Axles in the robot need a collar that keeps gears, wheels and frames at their places. It's pushed on by hand, stays where it is put and turns with the axle.

The axle is a cross 4.78 mm across with 1.84 mm arms, and it passes right through. Taking the collar's mid-length as datum, neighbours' grid planes lie 4.0 mm either way. Their faces have 6.2 mm recesses round the axle, so the collar must bear outside that diameter. Parallel axles carry pieces on an 8 mm grid, which leaves a radius of 4.0 mm.

With the robot standing on one wheel's side, a collar holds 9 N along the axle. One runs against a fixed face at 630 rpm. Fingers must be able to pull it off. Each robot has 34, in four colours: 170,000 a year.

A spool answers both the neighbours and the fingers. Its end rims are 7.4 mm in diameter, so they bear outside the 6.2 mm recesses. The 6.5 mm waist between them gives a grip for pulling. At 7.8 mm long it leaves 0.1 mm to each grid plane.

The cross hole grips on one pair of tips, 4.70 mm apart against the axle's 4.78 mm. The other pair is free at 4.82 mm. The thin waist, about 0.9 mm at the tips, then springs oval, so a hand can push the collar on. Friction has to hold the 9 N, which a pull test must confirm. A slit 1.0 x 3.6 mm goes through the waist.

Acetal is right for rims that rub on fixed faces. The mould halves form waist and slits, and two slides form the end faces and the hole.

The model, in CadQuery:

```python
"""Bush."""

import math
import cadquery as cq

PITCH = 8.0
BEAM_W, BEAM_H = 7.4, 7.8  # across the holes, along the holes
CROSS = 4.82
CROSS_ARM = 1.86
CROSS_GRIP = 4.7  # across the one pair of a cross hole's tips that grips
BUSH_WAIST = 6.5
BUSH_RIM = 1.3
BUSH_SLIT = (1.0, 3.6)
DRAFT = 0.6
SLOPE = math.tan(math.radians(DRAFT))


def both_ends(half):
    """A profile (r, z) and its mirror image below z = 0."""
    return half + [(r, -z) for r, z in reversed(half) if z]


def cross_seat(plane, wider=0):
    """The section of a cross hole. Its flanks carry the torque; only the tips on y grip, so that the hub springs oval over the axle."""
    arm = (CROSS_ARM + wider) / 2
    free, grip = (CROSS + wider) / 2, (CROSS_GRIP + wider) / 2
    x, y = math.sqrt(free**2 - arm**2), math.sqrt(grip**2 - arm**2)
    return (
        plane.moveTo(x, -arm)
        .threePointArc((free, 0), (x, arm))
        .lineTo(arm, arm)
        .lineTo(arm, y)
        .threePointArc((0, grip), (-arm, y))
        .lineTo(-arm, arm)
        .lineTo(-x, arm)
        .threePointArc((-free, 0), (-x, -arm))
        .lineTo(-arm, -arm)
        .lineTo(-arm, -y)
        .threePointArc((0, -grip), (arm, -y))
        .lineTo(arm, -arm)
        .close()
    )


def cross_hole(high=BEAM_H):
    """Opens from its waist to both mouths."""
    half = high / 2 + 0.02
    waist = cross_seat(cq.Workplane("XY"))
    tool = cross_seat(waist.workplane(offset=half), 2 * half * SLOPE).loft(ruled=True)
    return tool.mirror("XY", union=True)


def spool(high):
    half = [(BUSH_WAIST / 2, high / 2 - BUSH_RIM - 0.3), (BEAM_W / 2, high / 2 - BUSH_RIM), (BEAM_W / 2, high / 2), (0, high / 2)]
    # from the top on the axis, down the outside, to the bottom on the axis
    return cq.Workplane("XZ").polyline(both_ends(half[::-1])[:4] + [(r, -z) for r, z in half]).close().revolve(360, (0, 0, 0), (0, 1, 0))


result = (
    spool(BEAM_H)
    .cut(cross_hole(BEAM_H))
    .cut(cq.Workplane("XY").box(PITCH, *BUSH_SLIT))
)
```
